Design the vacuum line inside a robot's forearm, from elbow to wrist. It moves with the forearm. Origin: wrist axis at the forearm's floor, x toward the elbow, z up.

- Wrist: a 2.6 mm radial port in the fixed axle, at z = 1.5, heading 45° from x toward -y. It runs from a 4.5 mm central bore to a flat 9.7 from the axis. A pulley of 31.4 radius, belt included, turns above z = 3.5.
- Climb: free between the belt's runs, x 36 to 81, y -8 to -20.
- Support: an 8 mm post at (104, -9), top at z = 16.35.
- Elbow, x = 143: a pulley reaches z = 15.5. On its axis are an open hole (10 mm wide, and 6 mm below z = 14.5), a nut (2.57 bore, z 12.2 to 7.2), an O-ring 2.5 x 1.6 in a 5 mm gland (to z = 5) and a bush (2.7 bore, to z = 2), then free depth. The line turns here through 360°.
- Cover: z = 19.5.

Vacuum is -80 kPa; passage at least 2 mm. Clean air, no particles. 600 a year.

The wrist end is fixed to the forearm and the elbow end turns on the elbow's axis, so nothing here has to flex. One rigid pipe does it without a joint along the way that could leak. I bend it from 304 capillary tube, 2.5 outside and 2.1 inside, with 5 mm centre-line bends. The tube is filled for bending and washed out after, since empty it would flatten or kink at that radius. Even filled, a bend goes somewhat oval, and I limit that to 8%, which is 2.4 by 2.6 outside. A 2 mm bore would then be 1.9 by 2.1, which misses the 2 mm passage. So the tube is 2.1 inside, with a 0.2 wall, and the same bend keeps 2.0 by 2.2.

It leaves the wrist port at z = 1.5, so its top is at 2.75 and the pulley turns 0.75 above it. It stays low until it is outside that pulley, then climbs between the belt's runs at y = -13 to z = 17.6.

That height is tight on both sides. The pipe clears the elbow pulley by 0.85 and the cover by 0.65. It also lets the last bend finish at 17.6 - 5 = 12.6, just above the nut, so only straight pipe turns in it.

Vacuum pulls the pipe down at the elbow with 0.08 x π/4 x 2.5² = 0.4 N; it rests on the post, off the pulley.

The elbow leg runs to z = -2. Its end is polished for the O-ring, and the last 1 mm tapers to 2.3 to enter it. In its gland the ring is only 5 - 2 x 1.6 = 1.8 open, so the tip still has to push it wider. With the 2.1 bore the tip's edge is 0.1 thick, and if it were left sharp it could cut the ring: it is rounded to a radius of 0.05, inside and out, and it goes in greased.

CAD program (CadQuery, mm):

```python
"""Forearm pipe. Glued into the wrist axle; its other leg turns in the elbow axle's O-ring.

The origin is the brief's, but turned half a turn about z: here x points away from the elbow, and y is reversed too.
"""

import math
import cadquery as cq


def polar(r, angle):
    return r * math.cos(math.radians(angle)), r * math.sin(math.radians(angle))


LINK_L = 143
FORE_FLOOR = 868
PIPE_D = 2.5
PIPE_BORE = 2.1  # a bend that is 8% oval keeps 2.0
PIPE_BEND = 5
PORT_R = 4
PORT_Z = 1.5
PORT_ANGLE = 45
PIPE_TIP, PIPE_TAPER = 2.3, 1  # the elbow end's diameter at its tip, and the length of its taper
PIPE_EDGE = 0.05  # the tip is rounded inside and out, so that it doesn't cut the O-ring
PIPE_TOP, PIPE_END = (z - FORE_FLOOR for z in (885.6, 866))
PIPE_WAY = [(*polar(PORT_R, 180 - PORT_ANGLE), PORT_Z), (-13, 13, PORT_Z), (-36, 13, PORT_Z), (-52, 13, PIPE_TOP), (-85, 13, PIPE_TOP), (-LINK_L, 0, PIPE_TOP), (-LINK_L, 0, PIPE_END)]


def bent_path(points, radius):
    """A wire through points, with every inner corner rounded to radius."""
    spots = [cq.Vector(*p) for p in points]
    edges, start = [], spots[0]
    for before, corner, after in zip(spots, spots[1:], spots[2:]):
        a, b = (before - corner).normalized(), (after - corner).normalized()
        half = a.getAngle(b) / 2
        reach, crown = radius / math.tan(half), radius / math.sin(half) - radius
        bend_start, bend_end = corner + a * reach, corner + b * reach
        edges.append(cq.Edge.makeLine(start, bend_start))
        edges.append(cq.Edge.makeThreePointArc(bend_start, corner + (a + b).normalized() * crown, bend_end))
        start = bend_end
    edges.append(cq.Edge.makeLine(start, spots[-1]))
    return cq.Wire.assembleEdges(edges)


way = bent_path(PIPE_WAY, PIPE_BEND)
port = cq.Plane(origin=PIPE_WAY[0], normal=cq.Vector(*PIPE_WAY[1]) - cq.Vector(*PIPE_WAY[0]))
pipe = cq.Workplane(port).circle(PIPE_D / 2).circle(PIPE_BORE / 2).sweep(way)

taper = (
    cq.Workplane("XZ", origin=PIPE_WAY[-1])
    .polyline([(PIPE_TIP / 2, 0), (PIPE_D, 0), (PIPE_D, 2 * PIPE_TAPER), (PIPE_D - PIPE_TIP / 2, 2 * PIPE_TAPER)])
    .close()
    .revolve(360, (0, 0, 0), (0, 1, 0))
)

result = pipe.cut(taper).faces("<Z").edges().fillet(PIPE_EDGE)
```
